Design the shaft of a stepper motor, 20,000 a year. Zero is the mounting face, plus is forward.

- Output: 14 mm h6 to +32, key 5 x 5 x 25 at the tip. It carries 12 N m, and 300 N sideways at +10.
- Bearing 6203 (17 mm bore) from -4.5 to -16.5.
- Six toothed steel cores, 19 mm bore, from -23 to -101.5, fitted from the rear; the whole row may come out up to 3 mm too long. A 3.95 mm wide tab in each reaches in to 8 mm radius and sets its angle. Three ring magnets, magnetised lengthwise, and two aluminium spacers sit by turns between the cores, all with 19.2 mm bores.
- Bearing 6202 (15 mm bore) from -116 to -127.
- Brake hub, 12 mm bore (15.2 mm for the first 1.2 mm), from -127.5 to -148, key 4 x 4 x 16, clamped against the bearing, through a shim chosen from 0.2 to 0.8 mm at assembly (0.5 mm in these figures), by an M5 x 10 screw and a 2 mm washer. It holds 4 N m.

The ring magnets decide the material: a magnetic shaft would bridge their poles. Stainless 303 is non-magnetic and turns well. With the 3 mm keyway, the output end counts as an 11 mm round: 16 × 12,000 / (π × 11³) = 46 MPa.

A 21.5 mm collar from -16.5 to -23 is the shoulder for the front bearing and the first core. Diameters then fall toward the rear, so the cores slide over an 18.6 mm neck onto a 19.05 mm seat that runs past -101.5 for long stacks. The journals are 17.01 and 15.01 mm, light presses.

A keyway 3.97 mm wide runs the seat's whole length and out at the rear shoulder, so tabs enter from behind. Its floor, at 7.8 mm radius, clears them by 0.2 mm. The tail ends 0.5 mm inside the hub (0.2 mm with the thinnest shim), so the M5 screw clamps the hub and not the shaft. Run-outs 1.5 mm wide free the grinding wheel at three shoulders.

CAD program (build123d, mm):

```python
"""Shaft. z = 0 is level with the mounting face; all three keyways face +x."""

import math
from build123d import *

FRONT_BELL_L, REAR_BELL_L = 20, 20.5
SHEET, STATOR_SHEETS = 0.5, 174  # the die counts off each stack and core by the strip's measured thickness, to its length within half a sheet
STACK_L = SHEET * STATOR_SHEETS
STACK_FRONT = -FRONT_BELL_L
STACK_REAR = STACK_FRONT - STACK_L
COVER_FRONT = STACK_REAR - REAR_BELL_L
LEAD_IN = 0.5
SPIGOT_L = 2
DECK_H = 1.5
LIP_T = 2
ROTOR_PAIRS, CORE_SHEETS = 3, 22
MAGNET_T = 2.5
SPACER_T = 2.5
CORE_L = CORE_SHEETS * SHEET
PAIR_L = 2 * CORE_L + MAGNET_T
ROTOR_GAP, SEAT_SPARE = 1, 3  # the cores start 1 behind the front spigot and end 3.5 before the rear one; their seat runs on, for cores and glue lines that come out long
ROTOR_FRONT = STACK_FRONT - SPIGOT_L - ROTOR_GAP
ROTOR_REAR = ROTOR_FRONT - ROTOR_PAIRS * (PAIR_L + SPACER_T) + SPACER_T
CORE_BORE, CORE_PRESS = 19, 0.05
TAB_AT = 8
TAB_ROOM = 0.2
FRONT_BEARING, REAR_BEARING = (17, 40, 12, 24.4, 6.7), (15, 35, 11, 21.4, 6)  # 6203 and 6202: bore, outside, width, inner ring, ball
JOURNAL_PRESS = 0.01
FRONT_BEARING_Z = -16.5
DECK_Z = COVER_FRONT - DECK_H
SHIM_T = 0.5
REAR_BEARING_Z = DECK_Z + LIP_T
REAR_SHOULDER = REAR_BEARING_Z + REAR_BEARING[2]
SHAFT_D, SHAFT_L, SHAFT_PLAY = 14, 32, 0.01  # h6
KEY_W, KEY_L, KEY_SUNK = 5, 25, 3  # DIN 6885 5 x 5
KEY_PRESS = 0.03  # all three keyways are P9
END_THREAD, END_TAP_DRILL, END_TAPPED, END_DRILLED, END_CENTRE = 5, 4.2, 12, 15, 5.4
RUN_OUT_W, RUN_OUT_DEEP, SEAT_LEAD = 1.5, 0.2, 0.8
COLLAR_D = 21.5
NECK_D = 18.6
JOURNAL_FRONT = -4
TAIL_D, TAIL_PLAY = 12, 0.02
TAIL_KEY_W = 4
TAIL_KEY_L = 16
TAIL_KEY_SUNK = 2.5
TAIL_KEY_Z = -138
HUB_L = 20.5
HUB_FRONT = REAR_BEARING_Z - SHIM_T
HUB_REAR = HUB_FRONT - HUB_L
TAIL_START, TAIL_END = HUB_FRONT - LEAD_IN, HUB_REAR + 0.5  # both stand clear with any shim, so that the end screw clamps the hub
BASE = (Align.CENTER, Align.CENTER, Align.MIN)


def rounded_outline(corners):
    """A polygon of (x, y, radius) corners."""
    with BuildSketch(mode=Mode.PRIVATE) as outline:
        Polygon(*[c[:2] for c in corners], align=None)
        for radius in {c[2] for c in corners} - {0}:
            fillet([v for v in outline.vertices() if any(c[2] == radius and math.dist(c[:2], (v.X, v.Y)) < 1e-6 for c in corners)], radius)
    return outline.sketch


def revolved(corners):
    """A round body about z from its half section: (r, z) or (r, z, radius) corners."""
    with BuildPart(mode=Mode.PRIVATE) as body:
        with BuildSketch(Plane.XZ):
            add(rounded_outline([(*c, 0)[:3] for c in corners]))
        revolve(axis=Axis.Z)
    return body.part


SEAT_END = ROTOR_REAR - SEAT_SPARE - SEAT_LEAD
SHAFT_STEPS = [  # diameter, from, to
    (SHAFT_D - SHAFT_PLAY, SHAFT_L, JOURNAL_FRONT),
    (FRONT_BEARING[0] + JOURNAL_PRESS, JOURNAL_FRONT, FRONT_BEARING_Z),
    (COLLAR_D, FRONT_BEARING_Z, ROTOR_FRONT),
    (CORE_BORE + CORE_PRESS, ROTOR_FRONT, SEAT_END),  # ground plain: the cores are pressed on, the magnets and spacers slide
    (NECK_D, SEAT_END, REAR_SHOULDER),
    (REAR_BEARING[0] + JOURNAL_PRESS, REAR_SHOULDER, TAIL_START),
    (TAIL_D - TAIL_PLAY, TAIL_START, TAIL_END),
]


def make_ring(d, bore, high):
    """A plain ring that stands on z = 0; it cuts the run-outs."""
    with BuildPart() as ring:
        Cylinder(d / 2, high, align=BASE)
        Hole(bore / 2)
    return ring.part


with BuildPart() as shaft:
    for d, front, rear in SHAFT_STEPS:
        with Locations((0, 0, rear)):
            Cylinder(d / 2, front - rear, align=BASE)
    rims = shaft.edges().filter_by(GeomType.CIRCLE).group_by(Axis.Z)
    outer = [level.sort_by(SortBy.RADIUS)[-1] for level in rims]
    chamfer([outer[k] for k in (0, 1, -2, -1)], LEAD_IN)
    with Locations((0, 0, SEAT_END)):
        add(revolved([(NECK_D / 2, 0), (COLLAR_D / 2, 0), ((CORE_BORE + CORE_PRESS) / 2, SEAT_LEAD)]), mode=Mode.SUBTRACT)
    for step, z in ((1, FRONT_BEARING_Z), (3, ROTOR_FRONT - RUN_OUT_W), (5, REAR_SHOULDER - RUN_OUT_W)):  # run-outs for the grinding wheel
        with Locations((0, 0, z)):
            add(make_ring(COLLAR_D, SHAFT_STEPS[step][0] - 2 * RUN_OUT_DEEP, RUN_OUT_W), mode=Mode.SUBTRACT)
    for z, way in ((SHAFT_L, 1), (TAIL_END, -1)):  # M5 in both ends
        with Locations(Plane((0, 0, z), z_dir=(0, 0, way))):
            CounterSinkHole(END_THREAD / 2, END_CENTRE / 2, END_TAPPED, 90)
            Hole(END_TAP_DRILL / 2, END_DRILLED)
    with BuildSketch(Plane.YZ.offset(SHAFT_D / 2 - KEY_SUNK)):  # DIN 6885 keyway, open at the tip
        with Locations((0, SHAFT_L)):
            SlotOverall(2 * KEY_L, KEY_W - KEY_PRESS, rotation=90)
    with BuildSketch(Plane.YZ.offset(TAIL_D / 2 - TAIL_KEY_SUNK)):
        with Locations((0, TAIL_KEY_Z)):
            SlotOverall(TAIL_KEY_L, TAIL_KEY_W - KEY_PRESS, rotation=90)
    with BuildSketch(Plane.YZ.offset(TAB_AT - TAB_ROOM)):  # clocks the cores, and is open at the rear shoulder
        with Locations((0, (ROTOR_FRONT + REAR_SHOULDER) / 2)):
            SlotCenterToCenter(ROTOR_FRONT - REAR_SHOULDER, TAIL_KEY_W - KEY_PRESS, rotation=90)
    extrude(amount=KEY_W, mode=Mode.SUBTRACT)

result = shaft.part
```
